One contact is to serve all three poles of a C13 mains connector, 600,000 pieces a year. It grips a flat inlet pin and ends on a stranded core.

Take the pin's axis as datum, with x = 0 at the connector's front face. The earth contact and its pocket stand 1.5 mm further back; line and neutral lie upside down.

- Pin: 2 mm thick, 4 mm high, entering from the front. It should be gripped about 7 mm behind the face.
- Core: 1.5 mm² of copper, about 1.6 mm thick, in insulation of 2.8 mm. It arrives parallel to the pin, 2 mm below its axis.
- Pocket: from x = 5.5 to 22.9. It is 4.3 mm wide as far as x = 13 and 3.8 mm behind. Its top is 2.3 mm above the axis as far as x = 16.9, and 0.1 mm below the axis behind that. Its bottom is 2.3 mm below the axis at the grip and 3.9 mm from x = 13.9 back.

It carries 10 A continuously in air of 45 °C and must keep its grip over repeated plugging. No solder.

A contact that must be both spring and conductor, at 600,000 a year, suits a progressive die: 0.5 mm brass C260 of hard temper (H04), tinned.

Two leaves, 4 mm high, press on the pin's flats. They stand 1.45 mm apart at the throat, 7.2 mm behind the face, so the pin spreads each by 0.28 mm. I estimate 4.5 N per leaf, still to be measured. The tips flare outward to lead the pin in.

The leaves grow from a U-shaped box whose floor runs on to the crimps. The strip there is 5.9 mm wide when flat, or 2.95 mm² of brass, about twice the core's copper. Brass conducts only about 28 % as well, so this is worth 0.8 mm² of copper, but over the 4.6 mm from box to claws it makes just 0.01 W at 10 A.

The barrel leaves the die as an open U, and the crimp rolls its wings into the strands. A second pair of claws closes round the insulation, so bending doesn't work the strands at the barrel. The die's bends have an inner radius of 0.8 mm, more than the strip's thickness. The crimp curls the barrel tighter, to 0.4 mm, or 0.8 times the thickness, and there spring-hard brass is liable to crack. So the strip is hard (H04) instead, and the contacts lie across it in the die: the wings then bend across the rolling direction, where hard brass takes the tighter radius. Hard C260 yields above 400 N/mm², and 4.5 N on a lever of 6.8 mm bends the leaves to about 185. But that force bends a leaf by only 0.10 mm of its 0.28; the box's walls must give the rest by twisting, and their stress isn't in this sum. If they stood rigid, each leaf would press with 12 N and reach 500 N/mm². So it is still open whether hard strip keeps its grip: the force must be measured on samples in hard strip, new and after repeated plugging, before the die is built.

The model, in CadQuery:

```python
"""Socket contact. It leaves the die as an open U. The crimp closes the barrel to 1.25 mm2 on the 1.5 of copper, and the claws on the insulation."""

import math
import cadquery as cq

POLE_Z = 2
PIN_W = 4
STRIP_T = 0.5  # brass C260, hard (H04), rolled across the contact's axis
BEND_R = 0.8
BOX_GAP = 2.6
BOX_X = 14
BOX_END = 16.8
BOX_FLOOR = -3.3
WALL_Y, FLOOR_Y = (BOX_GAP + STRIP_T) / 2, BOX_GAP / 2 - BEND_R
LEAF = [(BOX_END, WALL_Y), (13, WALL_Y), (7, 0.95), (5.8, 1.5)]  # middle line through box, root, throat and tip
BARREL_X, BARREL_END, CLAW_X, CONTACT_END, BARREL_WING, CLAW_WING = 17.8, 20.6, 21.4, 22.8, 2.95, 5
OPEN, HALF_SHUT, SHUT = (BEND_R, 90), (0.6, 140), (0.4, 200)  # inner radius and wrap of a crimp's wing


def across(x):
    return cq.Workplane("YZ", origin=(x, 0, 0))


def on_arc(center, r, angle):
    return center[0] + r * math.cos(angle), center[1] + r * math.sin(angle)


def wing(x, length, r, wrap):
    """Half of the contact's section, so long round its middle line: floor, an arc of inner radius r, and a straight end."""
    center = (FLOOR_Y, BOX_FLOOR + r)
    sweep = math.radians(wrap)
    start, middle, end = -math.pi / 2, (sweep - math.pi) / 2, sweep - math.pi / 2
    straight = length - FLOOR_Y - (r + STRIP_T / 2) * sweep
    dy, dz = straight * math.cos(sweep), straight * math.sin(sweep)
    outer, inner = on_arc(center, r + STRIP_T, end), on_arc(center, r, end)
    return (
        across(x)
        .moveTo(0, BOX_FLOOR - STRIP_T)
        .lineTo(*on_arc(center, r + STRIP_T, start))
        .threePointArc(on_arc(center, r + STRIP_T, middle), outer)
        .lineTo(outer[0] + dy, outer[1] + dz)
        .lineTo(inner[0] + dy, inner[1] + dz)
        .lineTo(*inner)
        .threePointArc(on_arc(center, r, middle), on_arc(center, r, start))
        .lineTo(0, BOX_FLOOR)
        .close()
    )


def leaf_side(offset):
    """Points of one side of the leaf, from tip to box: its ends, and the start, middle and end of each bend."""
    line = LEAF[::-1]
    headings = [math.atan2(y1 - y0, x1 - x0) for (x0, y0), (x1, y1) in zip(line, line[1:])]

    def beside(point, distance, heading):
        return on_arc(point, distance, heading + math.pi / 2)

    points = [beside(line[0], offset, headings[0])]
    for corner, a, b in zip(line[1:-1], headings, headings[1:]):
        r = math.copysign(BEND_R + STRIP_T / 2, b - a)
        center = beside(corner, r / math.cos((b - a) / 2), (a + b) / 2)
        points += [beside(center, offset - r, heading) for heading in (a, (a + b) / 2, b)]
    return points + [beside(line[-1], offset, headings[-1])]


CORNER = FLOOR_Y + (BEND_R + STRIP_T / 2) * math.pi / 2  # from the middle of the floor round to the foot of a wall
BOX_WING = CORNER + PIN_W / 2 - BOX_FLOOR - BEND_R
crimped = True

# leaf, which the pin spreads by 0.28, at about 4.5 N
upper, lower = leaf_side(STRIP_T / 2), leaf_side(-STRIP_T / 2)
leaf = cq.Workplane("XY", origin=(0, 0, -PIN_W / 2)).moveTo(*lower[0])
for side in (upper, lower[::-1]):
    leaf = (
        leaf.lineTo(*side[0])
        .lineTo(*side[1])
        .threePointArc(side[2], side[3])
        .lineTo(*side[4])
        .threePointArc(side[5], side[6])
        .lineTo(*side[7])
    )
contact = leaf.close().extrude(PIN_W)

contact = contact.union(wing(BOX_X, BOX_WING, *OPEN).extrude(BOX_END - BOX_X))
if crimped:
    for x0, x1 in ((BOX_END, BARREL_X), (CLAW_X, BARREL_END)):
        sections = [
            wing(x, BARREL_WING, *form).val()
            for x, form in ((x0, OPEN), ((x0 + x1) / 2, HALF_SHUT), (x1, SHUT))
        ]
        contact = contact.union(cq.Workplane(obj=cq.Solid.makeLoft(sections, True)))
    contact = contact.union(wing(BARREL_X, BARREL_WING, *SHUT).extrude(BARREL_END - BARREL_X))
    wall = -POLE_Z - BOX_FLOOR - BEND_R
    contact = contact.union(wing(CLAW_X, CORNER + wall, *OPEN).extrude(CONTACT_END - CLAW_X))
    # the claw closes over the core
    core = (0, -POLE_Z)
    r_in, r_out = WALL_Y - STRIP_T / 2, WALL_Y + STRIP_T / 2
    curl = (CLAW_WING - CORNER - wall) / WALL_Y
    claw = (
        across(CLAW_X)
        .moveTo(*on_arc(core, r_in, 0))
        .lineTo(*on_arc(core, r_out, 0))
        .threePointArc(on_arc(core, r_out, curl / 2), on_arc(core, r_out, curl))
        .lineTo(*on_arc(core, r_in, curl))
        .threePointArc(on_arc(core, r_in, curl / 2), on_arc(core, r_in, 0))
        .close()
        .extrude(CONTACT_END - CLAW_X)
    )
    contact = contact.union(claw)
else:
    contact = contact.union(wing(BOX_END, BARREL_WING, *OPEN).extrude(CLAW_X - BOX_END))
    contact = contact.union(wing(CLAW_X, CLAW_WING, *OPEN).extrude(CONTACT_END - CLAW_X))

result = contact.mirror("XZ", union=True)
```
